Two ball bushes share each bore of a slide's carriage, and a part between them must keep them apart and pass grease to both. The bore is 32 H7, the bushes' inner ends stand 28.3 mm either side of its middle, and a 20 mm shaft runs through; grease arrives through a 4.2 mm hole in the bore's wall, 12 mm from the middle, and the part may go in either way round and may turn. It carries only the push of the bushes' friction, and 800 are needed a year.

Since the part can turn and be reversed, a single hole would rarely meet the grease inlet. I turn a groove round the outside instead, 29 mm in diameter and 32 mm wide. It reaches 16 mm each way from the middle and covers the inlet at 12 mm in either position. A 4 mm hole drilled across both walls leads the grease inside, where a 26 mm bore leaves 3 mm round the shaft and an open way to both bushes.

The load is slight, so 6061 tube serves, with 1.5 mm of wall left under the groove. The outside is 31.9 mm, which slides into the bore, and a land of 12 mm at each end limits leakage past the groove. The length of 56.5 mm leaves 0.1 mm between the bushes, so the circlips outside them can snap in.

The model, in build123d:

```python
"""Bush spacer."""

from build123d import *

LEAD_IN = 0.5
BORE_CLIP_T = 1.2
CARRIAGE_L = 160
BUSH_D, BUSH_L = 32, 45
WIPER_W = 5
WIPER_X = CARRIAGE_L / 2 - LEAD_IN - WIPER_W
BUSH_CLIP_X = WIPER_X - BORE_CLIP_T  # each wiper is pressed home on its circlip
BUSH_X = BUSH_CLIP_X - BUSH_L / 2
BUSH_SPACER_L, BUSH_SPACER_OD, BUSH_SPACER_ID = 2 * BUSH_X - BUSH_L - 0.1, 31.9, 26
GREASE_GROOVE_D, GREASE_GROOVE_W, GREASE_HOLE = 29, 32, 4
ON = (Align.CENTER, Align.CENTER, Align.MIN)


def disc(d, z0, z1, mode=Mode.ADD):
    """A round step about z."""
    with Locations((0, 0, z0)):
        Cylinder(d / 2, z1 - z0, align=ON, mode=mode)


def bore(d, z0, z1):
    disc(d, z0, z1, Mode.SUBTRACT)


def neck(outer, inner, z0, z1):
    """A groove round a shaft."""
    with BuildSketch(Plane.XY.offset(z0), mode=Mode.PRIVATE) as ring:
        Circle(outer / 2 + 1)
        Circle(inner / 2, mode=Mode.SUBTRACT)
    extrude(ring.sketch, amount=z1 - z0, mode=Mode.SUBTRACT)


def rims(part, *places):
    """The round edges about z at these (diameter, z)."""
    return [e for e in part.edges().filter_by(GeomType.CIRCLE) for d, z in places
            if abs(2 * e.radius - d) < 1e-3 and (e.arc_center - Vector(0, 0, z)).length < 1e-3]


end = BUSH_SPACER_L / 2
with BuildPart() as spacer:
    disc(BUSH_SPACER_OD, -end, end)
    bore(BUSH_SPACER_ID, -end, end)
    chamfer(rims(spacer, (BUSH_SPACER_OD, -end), (BUSH_SPACER_OD, end)), LEAD_IN)
    neck(BUSH_SPACER_OD, GREASE_GROOVE_D, -GREASE_GROOVE_W / 2, GREASE_GROOVE_W / 2)
    Cylinder(GREASE_HOLE / 2, BUSH_D, rotation=(0, 90, 0), mode=Mode.SUBTRACT)

result = spacer.part
```
